Two burners heat a gas grill, one under each half of the grate. Design one piece for both; the left one is fitted turned over. Datum for the right burner: the tip of its gas jet, which blows horizontally to the rear.

- Jet: propane, 1.75 kW, in a hexagonal hood 12.7 mm over its corners.
- Primary air: enters 7 mm behind the tip. A bought screen for a 14 mm bore and a spring sleeve of 15.8 mm bore cover the openings.
- Supports: a rib 200 mm behind the tip, 8 mm below the axis; a screw post 69 mm behind and 38 mm right, 1 mm below the axis, for a 4.2 mm screw.
- Grate half: 60 mm above, from 50 mm left to 213 mm right, and from 16 mm in front to 339 mm behind.
- Room in the bowl: 50 mm left, 170 mm right, 310 mm behind.

It runs at about 450 °C under dripping fat. 60,000 a year.

The burner is a stainless 304 tube, 16 x 1 mm. Its 14 mm bore slips over the jet's hood, which centres it, and takes the screen.

To spread heat over a grate half of 263 x 355 mm, the tube runs back and bends round in a loop with three bends of 40 mm radius. The end is pressed flat, which closes it without a weld and makes the lug for the screw.

The flames leave through 67 pairs of 1.6 mm holes, 8 mm apart: 1,750 W / (134 x 2.01 mm²) = 6.5 W/mm². The row is unbroken, so one light runs all the way round. The holes point sideways, which keeps fat out and makes the piece the same from above and below. It can therefore be turned over for the left side.

Two 11 mm holes just behind the jet let in the air. The ports on the bends are drilled after bending.

CAD program (CadQuery, mm):

```python
"""Burner. The origin is the middle of the tube's mouth, 6 mm in front of the jet's tip; y points to the rear and z up."""

from math import pi
import cadquery as cq

UP = (0, 0, 1)
CLEAR = 5
BURNER_D = 16
BURNER_WALL = 1
BURNER_R = 40
BURNER_RUNS, BURNER_FLAT, BURNER_EYE, AIR_AT, AIR_D = (220, 56, 105, 68), 20, 10, 13, 11
PORT_D, PORTS = 1.6, range(66, 595, 8)  # from the mouth to the pinched end; the row is unbroken, so the flame runs round


def burner_path():
    return (
        cq.Workplane("XY")
        .vLine(BURNER_RUNS[0])
        .tangentArcPoint((BURNER_R, BURNER_R))
        .hLine(BURNER_RUNS[1])
        .tangentArcPoint((BURNER_R, -BURNER_R))
        .vLine(-BURNER_RUNS[2])
        .tangentArcPoint((-BURNER_R, -BURNER_R))
        .hLine(-(BURNER_RUNS[3] - BURNER_FLAT - 1.2 * BURNER_D))
        .wire()
    )


def burner_ports(path):
    """Each pair of ports: its middle and its direction."""
    wire = path.val()
    length = wire.Length()
    return [(wire.positionAt(s / length), wire.tangentAt(s / length).cross(cq.Vector(UP))) for s in PORTS]


path, flat_w, fade = burner_path(), pi * (BURNER_D - BURNER_WALL) / 2 + BURNER_WALL, 1.2 * BURNER_D
shut, ports = BURNER_RUNS[-1] - BURNER_FLAT, burner_ports(path)

# the start of the last straight, with x along it
end = cq.Plane(
    origin=(BURNER_RUNS[1] + BURNER_R, BURNER_RUNS[0] - BURNER_RUNS[2] - BURNER_R, 0),
    xDir=(-1, 0, 0),
    normal=UP,
)
across = cq.Plane(origin=end.toWorldCoords((shut - fade, 0, 0)), xDir=end.yDir, normal=end.xDir)


def pinch(inset):
    """The round tube pressed flat, moved inward by inset."""
    return (
        cq.Workplane(across)
        .circle(BURNER_D / 2 - inset)
        .workplane(offset=fade)
        .rect(flat_w - 2 * inset, 2 * (BURNER_WALL - inset * 0.9))
        .loft(ruled=True)
    )


flat = (
    cq.Workplane(end)
    .center(shut + BURNER_FLAT / 2, 0)
    .box(BURNER_FLAT, flat_w, 2 * BURNER_WALL)
)
eye = (
    cq.Workplane(end)
    .center(BURNER_RUNS[-1] - BURNER_EYE, 0)
    .circle(CLEAR / 2)
    .extrude(2, both=True)
)
air = cq.Workplane("YZ").center(AIR_AT, 0).circle(AIR_D / 2).extrude(10, both=True)
port_pins = cq.Compound.makeCompound(
    [cq.Solid.makeCylinder(PORT_D / 2, 20, at - way * 10, way) for at, way in ports]
)

burner = (
    cq.Workplane("XZ")
    .circle(BURNER_D / 2)
    .circle(BURNER_D / 2 - BURNER_WALL)
    .sweep(path)
    .union(pinch(0))
    .cut(pinch(BURNER_WALL))
    .union(flat)
    .cut(eye)
    .cut(air)
    .cut(cq.Workplane(obj=port_pins))
)

result = burner
```
